- Seals the flat cover of a small oblong air cylinder; 8 bar, greased air, 4,000 a year.
- Datum: cylinder centre. Its mouth is 49.8 × 36.8 mm, corners 15.4.
- The cover has a bed 1.15 deep and 2.5 wide, walled on both sides, with an outer edge of 52.8 × 39.8, corners 16.9. Cover and housing close metal to metal.
- Air hole A, 2.5 across at (−23, 16.5), must stay open to the cylinder. Hole B, 2.5 across at (23.3, 14.9), must be shut off from it.
- The bed widens round both holes, and round their places turned by 180°, to a radius of 3.1.
- From A, and from its place turned by 180°, an air groove in the cover, 2.4 wide and 2.6 deep, runs diagonally inward through the bed's inner wall.
- The cover may be fitted either way round.

One flat ring can seal the cylinder and both air holes, so it is die cut from 1.5 nitrile sheet. Nitrile suits greased air.

The bed squeezes it to 1.15, or 23%. The ring is 1.5 wide in a bed of 2.5, so the rubber has room to spread. It lies along the bed's outer edge, which puts it wholly on the joint face, with its inner edge at the rim of the mouth.

An ear of 2.8 radius surrounds each air hole. At A a slot 2.6 wide opens the ear inward over the cover's groove, so air reaches the cylinder while the ring passes outside the hole. At B the ear has only a 2.6 hole, closed all round by 1.5 of rubber.

Both kinds of ear are repeated at the opposite corners, so the gasket also works turned by 180°. The two kinds differ in place, which stops it going in upside down.

The model, in FreeCAD:

```python
"""Gasket."""

import math
import FreeCAD as App
import Part
from FreeCAD import Vector

BORE_LENGTH = 49
BORE_WIDTH = 36
BORE_R = 15
BORE_LEAD = 0.4
GALLERY_A = (-23, 16.5)
GALLERY_B = (23.3, 14.9)
GASKET_T, GASKET_WIDTH, GASKET_HOLE = 1.5, 1.5, 2.6  # it lies wholly on the joint face, outside the cylinder's lead-in
GASKET_EDGE, GASKET_EAR = BORE_LEAD + GASKET_WIDTH, GASKET_HOLE / 2 + GASKET_WIDTH
FEED_RUN = 7


def oblong(offset=0):
    """Length, width and corner radius of the cylinder's outline, grown by offset."""
    return BORE_LENGTH + 2 * offset, BORE_WIDTH + 2 * offset, BORE_R + offset


def inward(gallery, run):
    """A place on the diagonal from a gallery toward the cylinder."""
    return tuple(v - math.copysign(run, v) for v in gallery)


def both_corners(gallery):
    """A gallery's place and the one opposite, so that cover and gasket fit either way round."""
    return [gallery, tuple(-v for v in gallery)]


def rounded_plate(length, width, radius):
    """A plate of the gasket's thickness, centred on the origin, with rounded corners."""
    plate = Part.makeBox(length, width, GASKET_T, Vector(-length / 2, -width / 2, 0))
    return plate.makeFillet(radius, [e for e in plate.Edges if e.BoundBox.ZLength > GASKET_T / 2])


def slot(gallery, radius):
    """A round-ended bar of the gasket's thickness, from a gallery toward the cylinder."""
    a = Vector(*gallery, 0)
    b = Vector(*inward(gallery, FEED_RUN), 0)
    along = (b - a).normalize() * radius
    side = Vector(-along.y, along.x, 0)
    outline = Part.Wire([
        Part.Arc(a + side, a - along, a - side).toShape(),
        Part.LineSegment(a - side, b - side).toShape(),
        Part.Arc(b - side, b + along, b + side).toShape(),
        Part.LineSegment(b + side, a + side).toShape(),
    ])
    return Part.Face(outline).extrude(Vector(0, 0, GASKET_T))


def eared_ring(width, ear):
    """The gasket: a ring round the cylinder with an ear round each gallery. The ears of A and B differ, so it fits one way up only."""
    ring = rounded_plate(*oblong(GASKET_EDGE))
    ears = [slot(gallery, ear) for gallery in both_corners(GALLERY_A) + both_corners(GALLERY_B)]
    return ring.multiFuse(ears).removeSplitter().cut(rounded_plate(*oblong(GASKET_EDGE - width)))


gasket = eared_ring(GASKET_WIDTH, GASKET_EAR)
for gallery in both_corners(GALLERY_A):  # open to the cylinder
    gasket = gasket.cut(slot(gallery, GASKET_HOLE / 2))
for gallery in both_corners(GALLERY_B):  # shut by the floor of the bed
    gasket = gasket.cut(Part.makeCylinder(GASKET_HOLE / 2, GASKET_T, Vector(*gallery, 0)))

result = gasket.removeSplitter()
Part.show(result)
```
